Inside a 53 mm bore tube, one piece has to hold the small motor, the slip ring and the home switch that serve a rotating camera head. Measure from the head's axis, with z = 0 where the motor's face bears and forward positive. The driven gear has 56 teeth, module 0.5, and lies at z = 5.8 to 10.8; its hollow shaft ends at z = 3.5. The motor is 16 mm across, with a 10 mm boss, two M1.6 threads 13 mm apart, a 16-tooth pinion and a peak of 0.4 N m. The slip ring mounts from behind by two M2.5 screws 20 mm apart, and an 8 mm sleeve on its rotor passes forward into the shaft. The M5 x 0.5 switch faces a magnet 11 mm off the axis. Support comes from the tube's front plug, a flat ring 33 to 51 mm across at z = 18. The space is dry; 60 a year.

The gear mesh decides how this plate is held. The centres must be 0.5 x (16 + 56) / 2 = 18 mm apart, and the teeth push with up to 0.4 N m / 4 mm = 100 N.

Two 3 mm dowels from the plug, 43 mm apart, locate the plate. One enters a round hole. The other enters a slot 4 mm long that points at the first, across the line of the gears' centres. An error in the dowels' spacing is taken up along the slot and doesn't shift the mesh. Three M3 screws into 15 mm standoffs on the same 43 mm circle clamp it, outside the gear.

The disc is 52 mm across, 0.5 mm clear of the tube all round, and 3 mm thick, which leaves 0.5 mm to the turning shaft. The outline is laser-cut from 6061-T6. The motor's seat, the dowels' hole and slot and the small holes are then milled in one set-up, because their positions matter to each other.

CAD program (build123d, mm):

```python
"""Roll plate. Carries the roll motor, the home switch and the slip ring"""

import math
from build123d import *

CLEAR = {1.6: 1.8, 2: 2.4, 2.5: 2.9, 3: 3.4, 4: 4.5, 5: 5.5, 6: 6.6, 8: 8.4}  # clearance holes
TIGHT = 0.02
SIDES = (-1, 1)  # left, right


def swung(start, length, angle):
    return start[0] + length * math.cos(math.radians(angle)), start[1] + length * math.sin(math.radians(angle))


HEAD_MODULE = 0.5
HEAD_PINION = 16
ROLL_TEETH = 56
SWING_TEETH = 64
ROLL_MOTOR_R, SWING_MOTOR_R = (HEAD_MODULE * (HEAD_PINION + teeth) / 2 for teeth in (ROLL_TEETH, SWING_TEETH))
ROLL_PLATE_D = 52
ROLL_POST_R = 21.5
SMALL_PLATE_T = 3
SMALL_MOTOR_BOSS = 10
SMALL_MOTOR_HOLE = 6.5
SLIP_RING_HOLE = 10
HOME_AT = (0, -11)
DOWEL_SLOT_W, DOWEL_SLOT_L = 3 + TIGHT, 4  # the second dowel's slot; the first one's hole is as wide
WAYS = {"+Z": (0, 0, 0), "-Z": (180, 0, 0), "+X": (0, 90, 0), "-X": (0, -90, 0), "+Y": (-90, 0, 0), "-Y": (90, 0, 0)}
ON_FACE = (Align.CENTER, Align.CENTER, Align.MIN)


def at(x, y, z, way="+Z", turn=0):
    """A place whose z axis points along way."""
    return Pos(x, y, z) * Rot(*WAYS[way]) * Rot(0, 0, turn)


def circle(diameter, count, start=0):
    return [swung((0, 0), diameter / 2, start + 360 * k / count) for k in range(count)]


def turned(profile):
    """A body of revolution about Z from its corners (diameter, z)."""
    with BuildPart() as part:
        with BuildSketch(Plane.XZ):
            Polygon(*[(d / 2, z) for d, z in profile], align=None)
        revolve(axis=Axis.Z)
    return part.part


def sink(places, *profile):
    """Cuts a round hole with the corners (diameter, depth) into the face at each place."""
    tool = turned([(0, 0), *[(d, -depth) for d, depth in profile], (0, -profile[-1][1])])
    with Locations(*places):
        add(tool, mode=Mode.SUBTRACT)


def drill(places, d, depth):
    sink(places, (d, 0), (d, depth))


def loop(w, h, r):
    """A rounded rectangle; where r is half its height, a slot or a circle."""
    with BuildSketch() as sketch:
        if 2 * r < min(w, h):
            RectangleRounded(w, h, r)
        elif w > h:
            SlotOverall(w, h)
        else:
            Circle(r)
    return sketch.sketch


ROLL_POSTS, ROLL_DOWELS = circle(2 * ROLL_POST_R, 3, -90), circle(2 * ROLL_POST_R, 2)


def dowel_pair(first, second):
    """Locates a motor's plate: a reamed hole, and a slot that points at it. The slot lies across the gears' line of centres."""
    width, angle = DOWEL_SLOT_W, math.degrees(math.atan2(second[1] - first[1], second[0] - first[0]))
    drill([at(*first, SMALL_PLATE_T)], width, SMALL_PLATE_T)
    extrude(at(*second, 0, turn=angle) * loop(DOWEL_SLOT_L, width, width / 2), amount=SMALL_PLATE_T, dir=(0, 0, 1), mode=Mode.SUBTRACT)


with BuildPart() as plate:
    Cylinder(ROLL_PLATE_D / 2, SMALL_PLATE_T, align=ON_FACE)
    drill([at(0, 0, SMALL_PLATE_T)], 9, SMALL_PLATE_T)
    drill([at(0, ROLL_MOTOR_R, SMALL_PLATE_T)], SMALL_MOTOR_BOSS, SMALL_PLATE_T)
    drill([at(s * SMALL_MOTOR_HOLE, ROLL_MOTOR_R, SMALL_PLATE_T) for s in SIDES], CLEAR[1.6], SMALL_PLATE_T)
    drill([at(s * SLIP_RING_HOLE, 0, SMALL_PLATE_T) for s in SIDES], 2.5, SMALL_PLATE_T)  # M2.5
    drill([at(x, y, SMALL_PLATE_T) for x, y in ROLL_POSTS], CLEAR[3], SMALL_PLATE_T)
    dowel_pair(*ROLL_DOWELS)
    drill([at(*HOME_AT, SMALL_PLATE_T)], 5, SMALL_PLATE_T)  # M5 x 0.5

result = plate.part
```
